A drawing machine's arm ends in an upright wooden face, and this part holds a pen against it. The datum is the middle of the pen on that face.

1. Pens are round, 8 to 10 mm thick, and stand upright. Each must be held centred.
2. The face is 40 mm wide and 20 mm high, and the datum lies midway across it, 12 mm above its lower edge. Two M2 x 18 screws with 4 mm heads pass through the 10 mm thick block, 8.25 mm either side of the datum, with nuts behind.
3. The pen's tip is 53 mm below. If a child holds it in mid-swing while the machine runs, it is pushed sideways with up to 2.6 N.
4. In normal use the pen pushes up with 0.2 N and must not slip. The user still slides it up 30 mm by hand for new paper.
5. Indoor use, touched by children. 20,000 a year.

A saddle with a 90 degree vee centres any pen from 8 to 10 mm. The vee's tip has a 3.5 mm inner radius, less than the thinnest pen's 4 mm, so every pen touches the two flanks. The sides stand 10.2 mm apart, which lets a 10 mm pen in.

The ears must never bottom on the wood, or the screws would stop gripping. They stand 1.5 mm off it with a 9 mm pen, 0.3 mm with 8 mm and 2.7 mm with 10 mm.

A held tip gives 2.6 x 53 = 138 N·mm. Over half of the 10 mm strip width that asks for about 28 N of grip, or 14 N a screw. In 0.5 mm strip the ear then bends at about 14 x 2.9/0.417 = 97 MPa. The flank bends more, where it touches the pen: with an 8 mm pen that is 5.2 mm in from the screw, so 14 x 5.2/0.417 = 175 MPa. Both are easy for spring-tempered C45, which also springs back when slackened.

The strip is pierced, blanked and formed soft, tumbled until no burr is left to cut a finger, then hardened and nickel-plated. The ears' ends have 4 mm corner radii for fingers.

The part in build123d (millimetres):

```python
"""Pen clamp. A saddle round the pen, whose axis is Y; its ears lie along X.

The origin is on the axis of a 9 mm pen, 4.5 mm in front of the brief's datum. Y points up and Z away from the wooden face.
"""

from math import sqrt
from build123d import *

PEN_D = 9
CLAMP_T, CLAMP_W, CLAMP_SPAN = 0.5, 10, 24
CLAMP_INSIDE, CLAMP_R = 10.2, 3.5  # the saddle passes over a 10 mm pen, and its rounded 90 degree vee centres any from 8 to 10
CLAMP_EAR_R, CLAMP_END_R = 0.75, 4
CLAMP_GAP = 1.5  # the ears stand off the block, by 0.3 on an 8 mm pen and 2.7 on a 10 mm one, so that the screws always draw up
CLAMP_BITE = 0.1
CLAMP_PITCH = 16.5
CLAMP_HOLE_D = 2.4
CLAMP_APEX = sqrt(2) * (PEN_D / 2 - CLAMP_BITE)

inside, outside, ear = CLAMP_INSIDE / 2, CLAMP_INSIDE / 2 + CLAMP_T, CLAMP_GAP - PEN_D / 2
peak = CLAMP_APEX + sqrt(2) * CLAMP_T
outer = [(CLAMP_SPAN / 2, ear + CLAMP_T), (outside, ear + CLAMP_T), (outside, peak - outside), (0, peak)]
inner = [(CLAMP_SPAN / 2, ear), (inside, ear), (inside, CLAMP_APEX - inside), (0, CLAMP_APEX)]
with BuildPart() as clamp:
    with BuildSketch(Plane.XZ) as section:
        Polygon(*outer, *reversed(inner), align=None)
        mirror(about=Plane.YZ)
        for corners, radius in ((outer[1:2], CLAMP_EAR_R), (inner[1:2], CLAMP_EAR_R + CLAMP_T), (outer[2:], CLAMP_R + CLAMP_T), (inner[2:], CLAMP_R)):
            fillet([section.vertices().sort_by_distance(at)[0] for at in {(side * x, z) for x, z in corners for side in (-1, 1)}], radius)
    extrude(amount=CLAMP_W / 2, both=True)
    ends = clamp.edges().filter_by(Axis.Z).group_by(Axis.X)
    fillet(ends[0] + ends[-1], CLAMP_END_R)
    with Locations(*[(side * CLAMP_PITCH / 2, 0) for side in (-1, 1)]):
        Hole(CLAMP_HOLE_D / 2)

result = clamp.part
```
